- Carries a small telescope's post on a tripod, lets it turn fully, and ties the tripod's top together.
- Datum: the flat crown of the dome below, 19 mm across.
- Post: spigot 8.95 mm across and 13 long, under a 12.5 mm square shoulder that bears 19 above the datum. Its groove is 4.4 wide, centred 11 above the datum, with a floor 5 across.
- An M4 thumbscrew, 16 mm long, enters level with the groove. It locks the post and keeps it from lifting out.
- Below: 6.2 mm holes or wider through dome and head, 22 mm in all, then a 1.6 mm washer and an M6 lock nut 7 mm high.
- Loads: 20 N upward when lifted by the telescope; up to 1 N m sideways.
- Indoors, in view, turned by hand.
- 600 a year.

The sleeve has to guide a spigot and hold a stack of parts below it, so I make both from one piece: a 15 mm cup with an M6 stud on its underside. That leaves no joint between them to work loose. It is turned from free-cutting brass and polished.

The bore is 9 mm, which gives the spigot 0.05 mm of play. Its floor lies 4.5 above the datum, 1.5 below the spigot's end, so the post always bears on the rim. The wall is 3 mm, enough for four turns of M4 thread, and the tapped hole sits 11 up, opposite the groove.

The stud is 33 mm long. Dome, head, washer and nut take 30.7, so the thread passes right through the nut's locking part.

CAD program (CadQuery, mm):

```python
"""Swivel sleeve."""

import cadquery as cq

EDGE = 0.3
THUMB_D = 4
SWIVEL_D, SWIVEL_H, SWIVEL_SCREW_Z = 15, 19, 11  # its wall gives the thumbscrew four threads
STEM_D = 6
STEM_LEN = 33
SPIGOT_D = 9
SWIVEL_FLOOR = 4.5

stem = (
    cq.Workplane("XY")
    .circle(STEM_D / 2)
    .extrude(-STEM_LEN)
    .faces("<Z").edges().chamfer(0.7)
)

thumb_hole = (
    cq.Workplane("YZ", origin=(0, 0, SWIVEL_SCREW_Z))
    .circle(THUMB_D / 2)
    .extrude(SWIVEL_D)
)

sleeve = (
    cq.Workplane("XY")
    .circle(SWIVEL_D / 2)
    .extrude(SWIVEL_H)
    .faces("<Z").edges().chamfer(EDGE)
    .faces(">Z").workplane()
    .hole(SPIGOT_D, SWIVEL_H - SWIVEL_FLOOR)
    .faces(">Z").edges().chamfer(EDGE)
    .union(stem)
    .cut(thumb_hole)
)

result = sleeve
```
